We need the rod of an air cylinder that also carries vacuum from its tail to a suction cup at its tip. Positions are from the cylinder's front face, rod retracted, forwards positive; it travels 10.4 mm.

- Bearings of 4 mm bore: -14 to -10 and -48.2 to -40.8.
- The rearmost seal lip touches at -50.35 and must always run on the full diameter. That seal's cover slides on over the tail.
- The tail's room ends at -66.
- Two soft aluminium collars, 4 mm bore, will be squeezed onto the rod over -35.4 to -34.4 and -26.4 to -25.4. They pass on 46 N.
- A plate clamps it from 1 to 9.
- An M4 nut starts at 12, and the cup's M4 adapter takes the rod from 15 to 21.

The cup's lip, at 36, can see 3 N sideways. The rod goes in tip first through the front bearing. 6,000 a year.

A 1.6 mm passage through 84 mm is too deep to drill cheaply, so the rod starts as thick 304 tube. Ends and grooves are turned, and the running face is ground to 3.96 mm, which gives 0.04 mm play in the bearings.

The tip ends at 21 with 10 mm of M4 thread, cut to class 6g so that its crests stay below 4 mm and pass the front bearing. The tail lies at -63, 3 mm short of the room's end. It tapers to 3.2 mm over 1.2 mm to slip under the seal lips. Run out, the full diameter starts at -51.4, 1 mm behind the last lip.

Two grooves, 1 mm wide and 3.5 mm across, take the collars. They leave 0.95 mm of wall, and their shoulders see 46 / 2.7 = 17 MPa.

Run out, 3 N at the lip acts 56 mm beyond the front bearing. Even if the groove just behind that bearing took the whole moment, it would see 169 / 4.0 = 42 MPa, far below the yield of about 205 MPa.

The part in OpenSCAD (millimetres):

```openscad
/*
Piston rod. A thick tube: its passage carries the vacuum from the cap to the pad.

It stands on its tail at z = 0, tip up; the cylinder's front face, with the rod retracted, is at z = 63.
The Z_ names are heights above the cylinder's rear end, 78 mm behind that face.
*/

$fn = 96;

STROKE = 10;
ROD_D = 4;
RUN_PLAY = 0.04;  // in its bearings and in the plate
M4 = 4;
TUBE_L = 36 + STROKE;
CAP_L = 22 + STROKE;
COVER_L = 9.6;
PISTON_LAND = 0.8;
PISTON_GROOVE_W = 1.8;
MAGNET_L = 2.5;
MAGNET_PLAY = 0.1;  // of the piston's magnet, along the rod
HOLDER_L = 1;
COLLAR_L = 1.5;
SWAGE_D = 3.5;  // the rod's grooves, into which the collars are swaged
SWAGE_W = 1;
BUMPER_L = 2.5;
PISTON_HEAD_L = 2 * PISTON_LAND + PISTON_GROOVE_W;
STEM_L = MAGNET_L + MAGNET_PLAY;
PISTON_L = PISTON_HEAD_L + STEM_L;
ROD_OUT = 21;
ROD_THREAD = 10;  // M4 x 0.7
THREAD_LEAD = 0.5;
ROD_L = 84;
PASSAGE_D = 1.6;
CENTRE_D = 2.2;
CENTRE_ANGLE = 60;
TAIL_TIP_D = 3.2;  // slips under the rear seals' lips
TAIL_TAPER_L = 1.2;
Z_TUBE = CAP_L;
Z_FRONT = Z_TUBE + TUBE_L;
Z_PISTON = Z_TUBE + COVER_L + BUMPER_L;
Z_HOLDER = Z_PISTON + PISTON_L;
Z_ROD = Z_FRONT + ROD_OUT - ROD_L;
SWAGE_ZS = [Z_PISTON - COLLAR_L - Z_ROD,
            Z_HOLDER + HOLDER_L + COLLAR_L - SWAGE_W - Z_ROD];  // from the rod's tail

radius = (ROD_D - RUN_PLAY) / 2;
thread_end = ROD_L - ROD_THREAD;
centre_depth = (CENTRE_D - PASSAGE_D) / 2 / tan(CENTRE_ANGLE / 2);

module half() {
    difference() {
        polygon([
            [PASSAGE_D / 2, centre_depth],
            [CENTRE_D / 2, 0],
            [TAIL_TIP_D / 2, 0],
            [radius, TAIL_TAPER_L],
            [radius, thread_end],
            [M4 / 2, thread_end],
            [M4 / 2, ROD_L - THREAD_LEAD],
            [M4 / 2 - THREAD_LEAD, ROD_L],
            [PASSAGE_D / 2, ROD_L]
        ]);
        for (z = SWAGE_ZS)
            translate([SWAGE_D / 2, z])
                square([ROD_D, SWAGE_W]);
    }
}

rotate_extrude()
    half();
```
